Between a drone's lift motor and the clamp that holds it on the boom we need an adapter, because the two screw patterns don't match and neither can be reached from above.

Centre of the motor's axis is zero, x along the boom. Motor: flat base 58 mm across, four M4 threads 7 mm deep on a 32 mm circle at 45°. We stock M4 x 10 countersunk screws for it. Clamp: flat top, 49 mm wide across the boom, with four M3 screws at x ±8, y ±20 that come up from below and stand 4 mm proud. A 3 mm dowel at the centre stands 3.1 mm proud too.

The part sits in a 64 mm round opening. The rotor lifts with 92 N and twists with up to 2.4 N·m. It sees rain. Yearly need: 600.

The M3 screws set the thickness. They stand 4 mm proud and need thread for all of it, so the plate is 5 mm and the tips stay below the motor. In 6061-T6 that is far more than 92 N needs for strength, but it keeps the motor's seat stiff.

It is flat, so it is laser-cut from sheet, then countersunk, tapped and anodised black against the wet.

The motor's screws go in first, from below, with their heads sunk so that the plate lies flat on the clamp. An M4 x 10 leaves 5 mm in the motor, within its 7 mm. The M3 holes are threaded in the plate, since no nut could be reached under the motor.

The outline is 38 x 49 mm, as wide as the clamp. With 6 mm corners it fits a 57.2 mm circle, clear of the 64 mm opening. A 14 mm hole in the middle clears the dowel.

CAD program (CadQuery, mm):

```python
"""Motor plate."""

import cadquery as cq

CLAMP_SCREWS = (16, 40)
MOTOR_PLATE = (38, 49, 5)
MOTOR_PCD = 32
MOTOR_CONE = 9.2

plate = (
    cq.Workplane("XY")
    .box(*MOTOR_PLATE, centered=(True, True, False))
    .edges("|Z")
    .fillet(6)
    .faces(">Z")
    .workplane(origin=(0, 0, 0))
    .hole(14)
    .faces("<Z")
    .workplane(origin=(0, 0, 0))
    .polarArray(MOTOR_PCD / 2, 45, 360, 4)
    .cskHole(4.5, MOTOR_CONE, 90)
    .faces(">Z")
    .workplane(origin=(0, 0, 0))
    .rarray(*CLAMP_SCREWS, 2, 2)
    .hole(3)
)

result = plate
```
